Three 3 mm motor leads and one thin sensor lead run past a spinning magnet rotor. Keep them apart.
- Datum: the housing's flat rear face, z = 0, rearward negative; y is the distance from the rotor's axis.
- The leads come outward through an 18 mm wide way in that face, turn at y = 78.5 and run straight back in a channel about 18 mm wide.
- The rotor is 149 mm across. Its rim runs from z = -5.5 to -33.5.
- Two M2 threads in the housing face, at y = 68.6 and 17.3 mm either side of the middle.
- A silicone grommet at z = -38 to -40 closes the channel and can steady an end.
- Up to 120 °C, constant vibration, magnets close by.
- 600 a year.

Between rotor (74.5 mm) and leads (77 mm) there are only 2.5 mm. A moulded wall would use up most of that, so I take 0.5 mm sheet. It is 304, which the magnets hardly attract.

The blank is cut by laser and bent twice. A flat foot, 39 × 4.3 mm, takes both screws and bridges the lead way. A 45° slope leads out to a tongue 16.6 mm wide, which fits the channel. The tongue lies between y = 75.8 and 76.3 mm: 1.3 mm from the rotor and 0.7 mm from the leads. The slope keeps at least 1.1 mm from the rotor's front corner.

A tongue of this length held only at its foot could shake into the rotor, so it runs back to z = -39.5 and ends in the grommet. Its tip corners are rounded, and tumbling dulls the edges next to the leads.

The part in FreeCAD (millimetres):

```python
"""Lead guard. Its foot shuts the lead way and its tongue the channel; the grommet holds its tip.

The housing's rear face, z = 0 in the brief, lies at z = -5.5 here.
"""

import math

import FreeCAD as App
import Part
from FreeCAD import Vector

CLEAR = {2: 2.2, 2.5: 2.7, 3: 3.4, 4: 4.3}
WEB_Z = -5.5
GUARD_T, GUARD_W, GUARD_Y, GUARD_SLANT, GUARD_TIP_Z = 0.5, 16.6, 76.3, 5, -45
GUARD_FOOT = (39, 4.3)
GUARD_FOOT_Y = 68.6
GUARD_R = 1.5
GUARD_SCREWS = [(x, GUARD_FOOT_Y) for x in (17.3, -17.3)]

GUARD_KNEE_Y = GUARD_Y - GUARD_SLANT


def guard_foot():
    length, width = GUARD_FOOT
    z = WEB_Z - GUARD_T
    foot = Part.makeBox(length, width, GUARD_T, Vector(-length / 2, GUARD_FOOT_Y - width / 2, z))
    corners = [e for e in foot.Edges if abs(e.CenterOfMass.z - (z + GUARD_T / 2)) < 1e-4]
    foot = foot.makeFillet(GUARD_R, corners)
    for x, y in GUARD_SCREWS:
        foot = foot.cut(Part.makeCylinder(CLEAR[2] / 2, GUARD_T + 2, Vector(x, y, z - 1)))
    return foot


def fillet_bends(shape, bends, radius):
    edges = [e for e in shape.Edges if any(e.CenterOfMass.distanceToPoint(p) < 1e-4 for p in bends)]
    return shape.makeFillet(radius, edges)


# The strip's section, with sharp bends of 45 degrees
shift = GUARD_T * math.tan(math.radians(22.5))
outer = [
    Vector(0, GUARD_FOOT_Y, WEB_Z),
    Vector(0, GUARD_KNEE_Y, WEB_Z),
    Vector(0, GUARD_Y, WEB_Z - GUARD_SLANT),
    Vector(0, GUARD_Y, GUARD_TIP_Z),
]
inner = [
    Vector(0, GUARD_FOOT_Y, WEB_Z - GUARD_T),
    Vector(0, GUARD_KNEE_Y - shift, WEB_Z - GUARD_T),
    Vector(0, GUARD_Y - GUARD_T, WEB_Z - GUARD_SLANT - shift),
    Vector(0, GUARD_Y - GUARD_T, GUARD_TIP_Z),
]
section = Part.Face(Part.makePolygon(outer + inner[::-1] + outer[:1]))
section.translate(Vector(-GUARD_W / 2, 0, 0))
tongue = section.extrude(Vector(GUARD_W, 0, 0))

tongue = fillet_bends(tongue, outer[1:3], 2 * GUARD_T)
tongue = fillet_bends(tongue, inner[1:3], GUARD_T)

# The tip's two corners
tip = [e for e in tongue.Edges if abs(e.CenterOfMass.z - GUARD_TIP_Z) < 1e-4 and abs(e.Length - GUARD_T) < 1e-4]
tongue = tongue.makeFillet(GUARD_R, tip)

result = tongue.fuse(guard_foot()).removeSplitter()
Part.show(result)
```
